A pool cleaner drives itself with a water jet of 64 l/min. Your part is the outlet in its outer skin, which also carries a hinged flap that the jet pushes open.

Datum: the skin's outer face is z = 0, z points outward, y runs up the slope and x across.
- Skin: 2.5 mm thick, with a window of 51.3 × 27.3 mm centred on the datum. It can be reached only from outside.
- Supply duct: about 44 × 20 mm inside, ending at z = −6.5. Leave a gap there.
- Flap: 46.2 mm wide, from y = −11.8 to 11.5. Its rim closes at z = −3.9 and is 1.6 mm wide at the sides.
- Hinge: two loose pins, 2 mm in diameter and 10 mm long, on the line y = 9.3, z = −1.4. They reach out to x = ±25.2. Your part stops the flap at 85°, and someone may then pull its lower edge with 15 N.

The opening should be 42 × 18 mm, which sets the jet's speed. Expect sun, chlorine and sand. We need 60,000 a year.

This part has three jobs: shape the jet, seat the flap and stay in a window that is open only from outside. I mould it in ASA for the sunlight, and it snaps in without screws.

A flange 36 mm high and 57 to 62 mm wide covers the window's edge. Behind it a 51 × 27 mm spigot goes in to z = −6, half a millimetre short of the duct. Barbs 14 mm wide and 0.6 mm high sit on the spigot's long sides, because those spring more easily than the short ones. They catch 0.2 mm behind the skin, which gives them room to click.

The 47 × 23.6 mm mouth steps down to the 42 × 18 mm throat at z = −3.9. That step is the flap's seat, 2.5 mm wide at the sides.

The pin holes are 2.24 mm across and pass through the spigot's 2 mm end walls at z = −1.4, within the skin's thickness. The window's edge therefore keeps the pins in. A 15 N pull on the open flap acts 21 mm from the hinge, against a stop 3.6 mm from it. That puts 15 × (21 / 3.6 − 1) = 72 N on the pins, or 36 N on each. A pin ends 0.3 mm short of its wall's outside and so bears on 1.74 mm of it: 36 / (2 × 1.74) = 10.3 MPa.

The part in CadQuery (millimetres):

```python
"""Nozzle frame. z points outward from the skin's outer face, y up its slope."""

import cadquery as cq

WALL = 2.5
THIN = 2
FINE_DRAFT = 0.6
PLAY = 0.3
NOZZLE_FLANGE, NOZZLE_SPIGOT, NOZZLE_MOUTH, NOZZLE_THROAT = (62, 57, 36), (51, 27), (47, 23.6), (42, 18)
NOZZLE_DEPTH = 6
FLAP_SEAT = -3.9
FLAP_HINGE = (9.3, -1.4)
FLAP_PIN = (2, 10)
BARB_W, BARB_H, SNAP_GAP = 14, 0.6, 0.2  # on the spigot's long sides, which spring; the gap lets a barb click


def oblong(width, length, radius):
    return cq.Sketch().rect(width, length).vertices().fillet(radius).reset()


def shifted(points, at):
    return [(x + at[0], y + at[1]) for x, y in points]


top, bottom, high = (size / 2 for size in NOZZLE_FLANGE)
catch = -WALL - SNAP_GAP
barb = [(-1, catch), (BARB_H, catch), (BARB_H, catch - 0.5), (-0.1, PLAY - NOZZLE_DEPTH), (-1, PLAY - NOZZLE_DEPTH)]

outline = (
    cq.Sketch()
    .polygon([(-bottom, -high), (bottom, -high), (top, high), (-top, high), (-bottom, -high)])
    .vertices()
    .fillet(7)
    .reset()
)
flange = cq.Workplane("XY").placeSketch(outline).extrude(THIN, taper=5).faces(">Z").edges().fillet(0.8)
spigot = cq.Workplane("XY").placeSketch(oblong(*NOZZLE_SPIGOT, 3)).extrude(-NOZZLE_DEPTH, taper=FINE_DRAFT)

# put a barb on the spigot's upper and lower long sides
upper_barb = (
    cq.Workplane("YZ")
    .workplane(offset=-BARB_W / 2)
    .polyline(shifted(barb, (NOZZLE_SPIGOT[1] / 2, 0)))
    .close()
    .extrude(BARB_W)
)
lower_barb = upper_barb.rotate((0, 0, 0), (0, 0, 1), 180)

mouth = (
    cq.Workplane("XY", origin=(0, 0, THIN))
    .placeSketch(oblong(*NOZZLE_MOUTH, 1))
    .extrude(FLAP_SEAT - THIN, taper=FINE_DRAFT)
)
throat = (
    cq.Workplane("XY", origin=(0, 0, FLAP_SEAT))
    .placeSketch(oblong(*NOZZLE_THROAT, 2))
    .extrude(-NOZZLE_DEPTH - FLAP_SEAT)
)
pin_hole = cq.Workplane("YZ", origin=(-top, *FLAP_HINGE)).circle(FLAP_PIN[0] / 2 + 0.12).extrude(2 * top)

frame = (
    flange.union(spigot)
    .union(upper_barb)
    .union(lower_barb)
    .cut(mouth)
    .cut(throat)
    .cut(pin_hole)
)

result = frame
```
